A loose transport roller lets a 1,100 kg transformer be pushed along rails. Its wheel, with an 80 mm tread and a 108 mm flange, turns on a 62 mm long sleeve, which an M12 axle bolt clamps between two side pieces; design the side piece. It is welded upright to a 108 mm square mounting plate whose face is 110 mm from the axle. The plate's M8 bolts stand at the corners of an 84 mm square, and their heads need 8 mm of room all round. On uneven rails two rollers may carry everything, which puts 2.7 kN on each side piece, with 270 N sideways at the axle. We make 1,200 a year.

A flat strip of 8 mm S235, laser cut with its axle hole, does this without bending or machining.

It is 50 mm wide. The bolts' room begins 34 mm from the middle, so 9 mm remain on each side for the weld and a spanner. The straight load is light: 2,700/(50 × 8) = 7 MPa, and 28 MPa where the bolt bears. The sideways push sets the thickness. At the plate it gives 270 × 110/(50 × 8²/6) = 56 MPa, which leaves room for knocks.

The hole is 12.5 mm for the M12 bolt. Beyond it the strip runs on for 22 mm and ends in 10 mm corner radii. The tread reaches 40 mm from the axle, so the cheek stays 18 mm above the rail.

CAD program (FreeCAD, mm):

```python
"""Roller cheek."""

import FreeCAD as App
import Part
from FreeCAD import Vector

ROLLER_REACH = 110
ROLLER_T = 8
CHEEK_W = 50
CHEEK_END = 22
SLEEVE_BORE = 12.5

half = CHEEK_W / 2
piece = Part.makeBox(ROLLER_REACH + CHEEK_END, CHEEK_W, ROLLER_T, Vector(-ROLLER_REACH, -half, 0))
corners = [
    e for e in piece.Edges
    if abs(e.CenterOfMass.x - CHEEK_END) < 0.01 and abs(e.CenterOfMass.z - ROLLER_T / 2) < 0.01
]
piece = piece.makeFillet(10, corners)
piece = piece.cut(Part.makeCylinder(SLEEVE_BORE / 2, ROLLER_T + 2, Vector(0, 0, -1)))

result = piece
Part.show(result)
```
